When the side hatch of a pallet robot is unlatched, a spring plunger pushes it open, and this part holds that plunger on the robot's welded steel frame. The plunger is an M10 x 35 threaded body with 6 to 16 N of spring force; its axis runs horizontally outward, 14 mm from the side face of an upright 6 mm steel rib, and its nose must stand 14.5 mm outside the rib's outer end. The plunger is set by turning it from outside with a forked driver, the frame is powder coated and works indoors, and 2,000 are needed a year.

The load is tiny: 16 N at 14 mm from the rib gives 224 N·mm, and a 24 x 6 mm section takes that at 1.6 MPa. Thread length and welding decide the thickness. 6 mm of S355 gives four turns of M10 and matches the rib, so the tab can be cut from the same sheet.

It is laser cut, tapped and welded to the rib by its straight 24 mm edge. A folded bracket with screws would add pieces for no gain.

The hole lies 14 mm from the welded edge, which sets the plunger's distance from the rib without measuring. The other three edges are 12 mm from the axis, leaving 7 mm of steel round the thread. The two free corners have a radius of 6 mm, so they don't catch hands or cables. With the tab flush with the rib's end, the plunger's body stands out equally on both sides.

The part in build123d (millimetres):

```python
"""Plunger tab."""

from functools import cache
from build123d import *

PLUNGER_D = 10
SIDE_PLUNGER_X = 312
PLATE = 6
RIB_XS = (105, 295)
UP = (Align.CENTER, Align.CENTER, Align.MIN)


def outline(*points):
    """A face through the points (x, y); a point (x, y, r) is rounded."""
    with BuildSketch() as sketch:
        Polygon(*[p[:2] for p in points], align=None)
        for x, y, radius in (p for p in points if len(p) == 3):
            fillet(sketch.vertices().sort_by_distance((x, y, 0))[0], radius)
    face = sketch.face()
    return face if face.normal_at().Z > 0 else -face


def holes(points, diameter, start=-400, end=400):
    """Holes along z in the part that is being built."""
    with Locations(*[(x, y, min(start, end)) for x, y in points]):
        Cylinder(diameter / 2, abs(end - start), align=UP, mode=Mode.SUBTRACT)


@cache
def make_plunger_tab():
    """Welded to a rib; its origin lies on the plunger's axis."""
    root, half = RIB_XS[1] + PLATE / 2 - SIDE_PLUNGER_X, 12
    with BuildPart() as tab:
        extrude(outline((root, -half), (half, -half, 6), (half, half, 6), (root, half)), PLATE)
        holes([(0, 0)], PLUNGER_D)
    return tab.part


result = make_plunger_tab()
```
